A quadcopter's camera tilts on two trunnions, held up against saddles under its canopy. This piece presses them there. Datum: middle of the pivot axis; x along it, y to the rear, z up, in mm.

- The trunnions are 2.2 across and lie between x ±5.9 and ±7.2.
- The saddles' flat undersides are at z 0.6, over the same x. Round grooves in them, 2.16 across about the pivot axis, take the tops of the trunnions.
- Two thread-forming screws, 1.4 x 6, go up into bosses 3.4 across at (±7.6, 4.3), also ending at z 0.6. The pilot holes are 3.9 deep.
- Between the saddles the camera, 11 wide, tilts through 10 degrees; it goes in before this piece.
- Keep above z -4, where cables lie.
- The camera weighs 1.5 g and sees 7.4 g. It must stay where it's set, yet turn by hand, and the grip must be adjustable.
- 5,000 a year.

The grip has to be fine enough to turn by hand, so screw force mustn't go straight onto the trunnions. The clamp therefore rocks. It touches the canopy only behind a heel at y 5.2; in front of that it stands 0.3 mm clear. The screws pull 0.9 mm ahead of the heel and the trunnions push back 5.2 mm ahead, so they get 0.9/5.2, about a sixth, of the screw force. Travel goes the other way: a whole turn, 0.45 mm of pitch, would lift free seats 5.2/0.9 times as far, 2.6 mm. So set the grip by a few degrees of screw at a time, never by whole turns.

It is a U, so one piece serves both sides and the camera swings between its legs. The legs are 1.3 mm wide, as the saddles are, and 2.6 mm deep at the back. Round seats of 2.16 mm squeeze the 2.2 mm trunnions.

Nylon, injection moulded, is springy enough to keep its grip. Seats and step all open upward, so one mould half forms them and the other is a flat lid.

CAD program (FreeCAD, mm):

```python
"""Pivot clamp. A U under the two saddles. The origin is the canopy's; the brief's datum, the middle of the pivot axis, is at PIVOT. It rocks on a heel behind each screw, so the screws set the grip on the trunnions."""

import math
import FreeCAD as App
import Part
from FreeCAD import Vector

PIVOT = (0, -12, 11.3)
TRUNNION_D = 2.2
TRUNNION_GRIP = 0.04
SADDLE_X, SADDLE_W, SADDLE_RISE = 5.9, 1.3, 0.6
CLAMP_SCREW = (7.6, -7.7)
CLAMP_BOSS_D = 3.4
CLAMP_T, CLAMP_FRONT, CLAMP_BACK, CLAMP_HOLE, CLAMP_GAP, CLAMP_HEEL = 2.6, -13.7, -1.2, 1.5, 0.3, -6.8
SADDLE_Z = PIVOT[2] + SADDLE_RISE


def both_sides(corners):
    """Half an outline, followed by its mirror image."""
    return [*corners, *((-x, y, r) for x, y, r in reversed(corners))]


def rounded(corners, z):
    """The face at height z inside a ring of square corners (x, y, radius)."""
    points = [Vector(x, y, z) for x, y, r in corners]
    arcs = []
    for i, (x, y, r) in enumerate(corners):
        p = points[i]
        a = (points[i - 1] - p).normalize()
        b = (points[(i + 1) % len(points)] - p).normalize()
        middle = p + (a + b) * (r * (1 - math.sqrt(0.5)))
        arcs.append((p + a * r, middle, p + b * r))
    edges = []
    for arc, following in zip(arcs, arcs[1:] + arcs[:1]):
        edges.append(Part.Arc(*arc).toShape())
        edges.append(Part.LineSegment(arc[2], following[0]).toShape())
    return Part.Face(Part.Wire(edges))


outer = SADDLE_X + SADDLE_W
bottom = SADDLE_Z - CLAMP_T
outline = both_sides([(outer, CLAMP_BACK, 2), (outer, CLAMP_FRONT, 0.5), (SADDLE_X, CLAMP_FRONT, 0.3), (SADDLE_X, CLAMP_BACK - SADDLE_W, 0.7)])
clamp = rounded(outline, bottom).extrude(Vector(0, 0, CLAMP_T))

# Screw bosses and their holes
screws = [Vector(side * CLAMP_SCREW[0], CLAMP_SCREW[1], bottom) for side in (1, -1)]
clamp = clamp.multiFuse([Part.makeCylinder(CLAMP_BOSS_D / 2 - 0.1, CLAMP_T, p) for p in screws]).removeSplitter()
for p in screws:
    clamp = clamp.cut(Part.makeCylinder(CLAMP_HOLE / 2, CLAMP_T + 2, p - Vector(0, 0, 1)))

# Gap in front of the heel
reach = CLAMP_SCREW[0] + CLAMP_BOSS_D
gap = Part.makeBox(2 * reach, CLAMP_HEEL - CLAMP_FRONT + 1, 2 * CLAMP_GAP,
                   Vector(-reach, CLAMP_FRONT - 1, SADDLE_Z - CLAMP_GAP))
clamp = clamp.cut(gap)

# Trunnion seat, open at the top
r = (TRUNNION_D - TRUNNION_GRIP) / 2
y, z = PIVOT[1], PIVOT[2]
top = z + 2 * SADDLE_RISE
left, right = Vector(-reach, y - r, z), Vector(-reach, y + r, z)
seat = Part.Wire([
    Part.Arc(left, Vector(-reach, y, z - r), right).toShape(),
    *Part.makePolygon([right, Vector(-reach, y + r, top), Vector(-reach, y - r, top), left]).Edges,
])
clamp = clamp.cut(Part.Face(seat).extrude(Vector(2 * reach, 0, 0)))

result = clamp.removeSplitter()
Part.show(result)
```
